The vertical axis of an engraver hangs from this piece: a NEMA 17 motor stands on it (22 mm pilot, M3 threads on a 31 mm square) with its lead screw pointing down. From the screw's axis, with x to the right and y to the rear, two 12 mm guide rods with M5 end threads hang at x ±29; a spine bar, 40 x 20 mm, butts from below at y 27 with M5 threads at x ±10, a 10 mm side plate rises against the underside on each side of it, and a cable hood, 23 x 33 mm, stands on top around x 43.5, y −2.5 with M3 screws at (51, −14.5) and (36, 9.5). The slide below rises to 0.25 mm from the underside, the screw pushes or pulls with up to 153 N, and we build 200 a year.

The underside must be flat, because the spine and side plates seat on it and the slide comes within 0.25 mm. The four motor screws are therefore sunk 3.5 mm from below.

The rod and spine screws are sunk 5.2 mm from above, since the hood's edge overlaps the right-hand rod's screw. With rod pockets 2 mm deep underneath, 2.8 mm of metal stays under the rod screws' heads.

I mill it from 10 mm 6061. The outline follows its load: 37 mm to the left, just past the rod; 60 mm to the right, to carry the hood; and a tongue 60 mm wide at the rear, which covers the spine and the parts of the side plates beside it.

A 22 mm bore centres the motor, so the screw hangs midway between the rods. The hood's two M3 threads go right through.

The part in FreeCAD (millimetres):

```python
"""Top plate."""

import FreeCAD as App
import Part
from FreeCAD import Vector

PLATE = 10
EDGE = 0.5  # chamfer on plate edges and lead-in at seats
CLEAR = {3: 3.4, 4: 4.5, 5: 5.5, 6: 6.6}
SUNK = {3: (6, 3.5), 5: (9.5, 5.2)}  # counterbore: diameter, depth
CELL = 20
ROD_D = 12
ROD_POCKET = 2
MOTOR_HOLES = 31
MOTOR_PILOT = 22
SPINE_Y = 27
SPINE_HOLES = [(-CELL / 2, SPINE_Y), (CELL / 2, SPINE_Y)]
Z_RODS = [(-29, 0), (29, 0)]
Z_PLATE_HALF, Z_PLATE_FRONT, Z_PLATE_STEP, Z_PLATE_R = 37, 20, 16, 5
REBATE_R = 3.5
TOP_PLATE_REACH = 60
Z_HOOD = (43.5, -2.5)
HOOD_HOLES = [(7.5, -12), (-7.5, 12)]


def square(side):
    return [(x * side / 2, y * side / 2) for x in (-1, 1) for y in (-1, 1)]


def about(centres, points):
    return [(cx + x, cy + y) for cx, cy in centres for x, y in points]


MOTOR_SCREWS = square(MOTOR_HOLES)
Z_HOOD_HOLES = about([Z_HOOD], HOOD_HOLES)
DOWN = Vector(0, 0, -1)
Z = Vector(0, 0, 1)


def top(points, z=PLATE):
    """Places on an upper face."""
    return [(Vector(x, y, z), DOWN) for x, y in points]


def under(points, z=0):
    """Places on a lower face."""
    return [(Vector(x, y, z), Z) for x, y in points]


def hole(solid, places, d, depth=PLATE, lead_in=0):
    solid = solid.cut([Part.makeCylinder(d / 2, depth, p, way) for p, way in places])
    if lead_in:
        solid = solid.cut([Part.makeCone(d / 2 + lead_in, d / 2, lead_in, p, way) for p, way in places])
    return solid


def counterbored(solid, places, m):
    solid = hole(solid, places, CLEAR[m])
    return hole(solid, places, *SUNK[m])


def motor_seat(solid):
    """NEMA 17 face, with its screws sunk from the far side."""
    solid = hole(solid, top([(0, 0)]), MOTOR_PILOT, lead_in=EDGE)
    return counterbored(solid, under(MOTOR_SCREWS), 3)


def rounded(corners, thick):
    """A prism on an outline through corners (x, y, radius)."""
    points = [Vector(x, y, 0) for x, y, r in corners]
    solid = Part.Face(Part.makePolygon(points + points[:1])).extrude(Z * thick)
    for x, y, r in corners:
        if r:
            middle = Vector(x, y, thick / 2)
            solid = solid.makeFillet(r, [e for e in solid.Edges if e.CenterOfMass.distanceToPoint(middle) < 0.001])
    return solid


def plate(corners, thick=PLATE):
    """A plate with its edges broken on both faces."""
    blank = rounded(corners, thick)
    return blank.makeChamfer(EDGE, [e for e in blank.Edges if e.BoundBox.ZLength < thick / 2])


def z_plate_outline(reach):
    """About the Z screw; the tongue at the rear covers spine and cheeks."""
    tongue, back = CELL + PLATE, SPINE_Y + CELL / 2
    return [(-Z_PLATE_HALF, -Z_PLATE_FRONT, Z_PLATE_R), (reach, -Z_PLATE_FRONT, Z_PLATE_R), (reach, Z_PLATE_STEP, 2), (tongue, Z_PLATE_STEP, REBATE_R), (tongue, back, 2),
            (-tongue, back, 2), (-tongue, Z_PLATE_STEP, REBATE_R), (-Z_PLATE_HALF, Z_PLATE_STEP, 2)]


deck = plate(z_plate_outline(TOP_PLATE_REACH))
deck = motor_seat(deck)
deck = counterbored(deck, top(Z_RODS + SPINE_HOLES), 5)
deck = hole(deck, under(Z_RODS), ROD_D, ROD_POCKET, EDGE)
deck = hole(deck, top(Z_HOOD_HOLES), 3)

result = deck
Part.show(result)
```
